- Four of these hold the two pivot pins on which a fork mast tilts, two to a pin.
- Measured from the pin's axis, the flat face of the beam that carries the lug is 50 mm behind. It is 100 mm high and centred on the pin's height, with 12 mm corner radii.
- The pin is 29.92 mm in diameter, to run in 30 mm holes. Between the two lugs stands the mast's bushed boss, which needs 106 mm.
- The pin's grip over both lugs is 130 mm.
- The mast's foot swings round the pin from 12 degrees back to 6 forward. Its nearest face stays 45 mm from the axis.
- Load on each lug: 16.5 kN rearward and 5.5 kN down.
- Mud and rain; 480 a year.

The pin's grip less the boss's room leaves 12 mm for each lug, so the plate is 12 mm S355, laser-cut. The pin has only 0.08 mm of play, which a laser-cut hole can't be trusted to give, and welding pulls the two lugs out of line. So the laser cuts the hole at 27 mm, and each pair is bored in line to the 30 mm drawn here once it is welded to the beam. On a 30 mm pin, 17.4 kN then bears at 48 MPa.

The nose is a 32 mm radius round the pin. That leaves 17 mm of steel outside the hole and stays 13 mm clear of the mast's foot at every tilt. From the nose the sides run straight to a root 76 mm high, which is the flat of the beam's face between its corner radii, so the weld sits on flat metal.

At the root the 5.5 kN acts at 50 mm and bends the lug at about 24 MPa. The 16.5 kN adds 18 MPa of compression. The short reach keeps these low, and no rib is needed.

The part in build123d (millimetres):

```python
"""Pivot lug."""

from collections import namedtuple
from math import acos, atan2, cos, degrees, dist, sin
from build123d import *

Bush = namedtuple("Bush", "bore seat length flange oversize")
BUSH = Bush(30, 38, 35, 50, 0.08)
FORK_T = 12
NOSE_BEAM = (100, 100, 6)
NOSE_BEAM_Y = -1025
MAST_PIVOT = (-1125, 300)
AXES = {"X": Axis.X, "Y": Axis.Y, "Z": Axis.Z}
CUT = Mode.SUBTRACT


def both(size, middle=0):
    return middle - size / 2, middle + size / 2


def sketch_plane(axis, span):
    return {"X": Plane.YZ.offset(span[0]), "Y": Plane.XZ.offset(-span[0]), "Z": Plane.XY.offset(span[0])}[axis]


def pull(sketch, axis, span, mode):
    extrude(sketch, amount=span[1] - span[0], dir=AXES[axis].direction, mode=mode)


def lobed(axis, span, lobes, mode=Mode.ADD):
    """The outline drawn anticlockwise round corners (u, v) and circles (u, v, radius), extruded."""
    lobes = [(*c, 0)[:3] for c in lobes]
    pairs = list(zip(lobes, lobes[1:] + lobes[:1]))
    outward = [atan2(b[1] - a[1], b[0] - a[0]) - acos((a[2] - b[2]) / dist(a[:2], b[:2])) for a, b in pairs]
    with BuildSketch(sketch_plane(axis, span)) as sketch:
        with BuildLine():
            for (a, b), now, then in zip(pairs, outward, outward[1:] + outward[:1]):
                Line(*[(u + r * cos(now), v + r * sin(now)) for u, v, r in (a, b)])
                if b[2]:
                    CenterArc(b[:2], b[2], degrees(now), degrees(then - now) % 360)
        make_face()
    pull(sketch.sketch, axis, span, mode)


def rounds(axis, span, d, centres=((0, 0),), mode=Mode.ADD):
    with BuildSketch(sketch_plane(axis, span)) as sketch:
        with Locations(*centres):
            Circle(d / 2)
    pull(sketch.sketch, axis, span, mode)


def holes(axis, d, centres=((0, 0),), span=(-4000, 4000)):
    rounds(axis, span, d, centres, CUT)


reach = NOSE_BEAM_Y - NOSE_BEAM[0] / 2 - MAST_PIVOT[0]
with BuildPart() as part:
    lobed("X", both(FORK_T), [(0, 0, 32), (reach, -38), (reach, 38)])
    holes("X", BUSH.bore)

result = part.part
```
